The last gear in a handheld rubber extruder's drive turns the spindle at 277 rpm with 14 N m, and for a moment with 35 N m when cold rubber shears a safety pin. Measured from the spindle's 17 mm shoulder, its seat is 14.98 mm in diameter and ends at a retaining ring 17 mm behind, with a key 5 mm wide and 14 mm long, centred at 8.5 mm and standing 2 mm proud; over the same 17 mm it meshes with a 9-tooth pinion (module 0.9, 20 degrees, profile shift +0.5) on an axis 31.5 mm away, at a ratio of 61:9. It has to slide on together with the pinion's shaft, runs in grease, passes casing bosses 28.7 mm from its axis, and should be light, as the tool is held by hand; 1,000 a year.

A ratio of 61:9 to a 9-tooth pinion means 61 teeth of module 0.9. A profile shift of -0.5 cancels the pinion's +0.5, so the axes stay at 0.9 x 70 / 2 = 31.5 mm. The tips reach 27.9 mm, 0.8 mm short of the bosses.

At 14 N m the teeth press with 14 / 0.02745 / cos 20° = 543 N. Over 17 mm of face and a combined flank radius of 1.21 mm that is 0.418 x √(543 x 206,000 / (17 x 1.21)) = 975 MPa. Soft steel would pit, so the gear is 16MnCr5, hobbed and case-hardened, with a tough core for the jolt of a shearing pin. It uses the full 17 mm between shoulder and ring.

The 15 mm bore has 0.02 mm of play to slide on, and a through keyway takes the torque. Six 10 mm holes save 63 g (6 x 78.5 mm² x 17 mm of steel). They leave 3.9 mm under the tooth roots and straddle the keyway, where the hub is weakest.

CAD program (CadQuery, mm):

```python
"""Output gear."""

from math import acos, cos, degrees, pi, radians, sin, tan
import cadquery as cq

OUTPUT_GEAR = (0.9, 61, -0.5)
BACKLASH = 0.05
OUTPUT_W = 17
OUTPUT_SEAT = 15
WEB_HOLE, WEB_HOLE_R, WEB_HOLES = 10, 17, range(30, 360, 60)  # they lighten the output gear, and straddle its keyway
OUTPUT_KEY = (5, 14, 3, 2.3)
KEY_PLAY = 0.05


def polar(r, angle, x=0):
    return x + r * cos(radians(angle)), r * sin(radians(angle))


def teeth(module, count, shift):
    """The outline of a 20 degree involute gear, with a tooth on +x."""
    pitch, angle = module * count / 2, radians(20)
    base, root, tip = pitch * cos(angle), pitch + module * (shift - 1.25), pitch + module * (1 + shift)
    thick = (module * (pi / 2 + 2 * shift * tan(angle)) - BACKLASH) / (2 * pitch)
    flank = [
        (r, degrees(thick + tan(angle) - angle - tan(acos(base / r)) + acos(base / r)))
        for r in (root + (tip - root) * k / 4 for k in range(5))
    ]
    outline = cq.Workplane("XY").moveTo(*polar(root, -flank[0][1]))
    for k in range(count):
        mid = 360 * k / count
        outline = (
            outline
            .spline([polar(r, mid - a) for r, a in flank[1:]], includeCurrent=True)
            .lineTo(*polar(tip, mid + flank[-1][1]))
            .spline([polar(r, mid + a) for r, a in reversed(flank[:-1])], includeCurrent=True)
            .threePointArc(polar(root, mid + 180 / count), polar(root, mid + 360 / count - flank[0][1]))
        )
    return outline.close()


def wheel(gear, width, bore, key):
    keyway = cq.Workplane("XY").box(bore / 2 + key[3], key[0] + KEY_PLAY, width, centered=(False, True, False))
    return (
        teeth(*gear)
        .extrude(width)
        .cut(cq.Workplane("XY").circle(bore / 2).extrude(width))
        .cut(keyway)
    )


web_holes = (
    cq.Workplane("XY")
    .pushPoints([polar(WEB_HOLE_R, angle) for angle in WEB_HOLES])
    .circle(WEB_HOLE / 2)
    .extrude(OUTPUT_W)
)

result = wheel(OUTPUT_GEAR, OUTPUT_W, OUTPUT_SEAT, OUTPUT_KEY).cut(web_holes)
```
